Forty-two strong magnets, 6.4 mm wide and 17 mm long, with about 1 T at their faces, need a carrier that holds them on a circle of Ø105.5 over their backs and closes the field from each to the next. It sits on an aluminium disc behind it, whose Ø105.59 rim reaches from 2.5 mm behind the magnets' rear ends to 1.5 mm in front of them, where fingers between the magnets take their 13.3 N·m, at up to 1,800 rpm. The fixed case round it has a bore of Ø111, a lead duct comes in to 55.3 mm from the axis at one place, and 4,000 are needed a year. The duct's top arches inward over the magnets' front ends; its hollow has a radius of 4.1 mm about a point 51.2 mm from the axis and 1.6 mm behind those ends.

Closing the field takes a magnetic metal, so this is a plain tube of mild steel, turned and zinc plated against rust.

The wall is 1.75 mm. Half of each magnet's field runs sideways through it: 1 T × 3.2/1.75 = 1.8 T, close to where mild steel saturates, so it shouldn't be thinner. The outside is then Ø109, 1 mm clear of the case and 0.8 mm of the duct's wall. The duct's arch comes nearer: the ring's front edge, broken by 0.3 mm, clears it by 4.1 − √(3.3² + 1.3²) = 0.55 mm.

The length is 19.5 mm: 17 mm over the magnets and 2.5 mm behind them for the disc's rim.

The bore of Ø105.5 is 0.09 mm smaller than that rim, a press fit that needs no screws. Even if the ring did all the stretching, its stress would be 0.09/105.5 × 206,000 = 176 MPa, below the steel's 235 MPa. Edges are broken by 0.3 mm at both ends, so that rim and magnets go in without scraping.

CAD program (OpenSCAD, mm):

```openscad
// Rotor ring.

$fn = 256;

BREAK = 0.3;
STATOR_D = 100;
STACK = 17;
AIR_GAP = 0.55;
MAGNET_T = 2.2;
ROTOR_D = 109;
ROTOR_SPIGOT = 2.5;
ROTOR_BORE = STATOR_D + 2 * (AIR_GAP + MAGNET_T);

// Half section of a tube, with all four corners chamfered.
module tube_section(d, bore, width, edge = BREAK) {
    r = d / 2;
    b = bore / 2;
    polygon([
        [b + edge, 0], [r - edge, 0],
        [r, edge], [r, width - edge],
        [r - edge, width], [b + edge, width],
        [b, width - edge], [b, edge]
    ]);
}

rotate_extrude()
    tube_section(ROTOR_D, ROTOR_BORE, STACK + ROTOR_SPIGOT);
```
